The pull of a robot's spring balancer, up to 28 kN, enters the lower arm through one pin. The arm swings through 135° and the balancer's eye turns on the pin.

Distances run inward from the outer face of the arm's foot.
- Two iron ears with a 40 mm bore: 0 to 28 and 72 to 103.
- Between them, an eye 40 mm thick, centred on 50. Its two needle bearings, 40 × 47 × 18, run straight on the pin and need grease.
- Each ear has an M8 screw with a 5.5 mm dog, from the rear, at 13 and 87.
- Outside, the robot's frame is 7 mm away, so the pin can't leave or be reached there.
- Inside is an open slot 134 mm wide, from which it is greased and withdrawn.
- 400 pins a year.

The needles roll on the pin itself, so its surface must be hard and ground. Hardened 40 mm shafting gives that, sawn to 100 mm and chamfered. The pin lies from 2 to 102, inside both faces of the foot, and is short enough to be drawn into the 134 mm slot.

Each ear takes 14 kN. With about 26 mm between the middle of the ear's support and that of the half eye, the bending moment is 364 N m, or some 58 MPa in a 40 mm round.

Service comes from the inner end only. An M8 × 1 thread there takes a grease nipple, and a puller once the nipple is out. Behind it a 5 mm way runs 54 mm deep and meets a 3 mm cross hole at the eye's middle, between the bearings. Two seats, 6 mm across and 5 deep, take the screws' dogs and stop the pin from turning or sliding. The holes through the hard skin are drilled with carbide.

The springs never go slack: even with the arm upright, where they pull least, the pin carries 7 kN. Before its screws are loosened and it is drawn, a split sleeve on the balancer's rod, between eye and drum, must take that pull, or the eye snaps back as the pin comes out.

The model, in FreeCAD:

```python
"""Balancer pin. z runs inward from its outer end, which lies 2 mm inside the foot's outer face; +x is the arm's rear."""

import math

import FreeCAD as App
import Part
from FreeCAD import Vector

BALANCER_Y = -165
FOOT_LEFT = -215
BALANCER_PIN_D = 40
BALANCER_PIN_LENGTH = 100
PIN_RECESS = 2
PIN_MIDDLE = BALANCER_Y - FOOT_LEFT - PIN_RECESS  # between the eye's bearings
PIN_LOCKS = [PIN_MIDDLE + s * 37 for s in (-1, 1)]
SHAFT_LEAD = 0.5

INWARD = Vector(0, 0, -1)  # into the pin from its upper end
CLEAR = 1  # cross holes start this far outside the pin


def drilled(start, direction, d, depth, point=140):
    """A drilled hole, depth at full diameter; point: the drill's angle."""
    r = d / 2
    hole = Part.makeCylinder(r, depth, start, direction)
    tip = Part.makeCone(r, 0, r / math.tan(math.radians(point / 2)), start + direction * depth, direction)
    return hole.fuse(tip).removeSplitter()


r = BALANCER_PIN_D / 2
top = Vector(0, 0, BALANCER_PIN_LENGTH)

piece = Part.makeCylinder(r, BALANCER_PIN_LENGTH)
piece = piece.makeChamfer(SHAFT_LEAD, [e for e in piece.Edges if isinstance(e.Curve, Part.Circle)])

# thread for the nipple or a puller: M8 x 1, 16 deep, its drill three pitches deeper
piece = piece.cut(Part.makeCylinder(8 / 2, 16, top, INWARD))
piece = piece.cut(drilled(top, INWARD, 8 - 1, 16 + 3 * 1))

# grease way
piece = piece.cut(drilled(top, INWARD, 5, BALANCER_PIN_LENGTH - PIN_MIDDLE + 2))

# grease way to the bearings
piece = piece.cut(drilled(Vector(-r - CLEAR, 0, PIN_MIDDLE), Vector(1, 0, 0), 3, r + CLEAR))

# seat of a set screw
for z in PIN_LOCKS:
    piece = piece.cut(drilled(Vector(r + CLEAR, 0, z), Vector(-1, 0, 0), 6, 5 + CLEAR))

result = piece.removeSplitter()
Part.show(result)
```
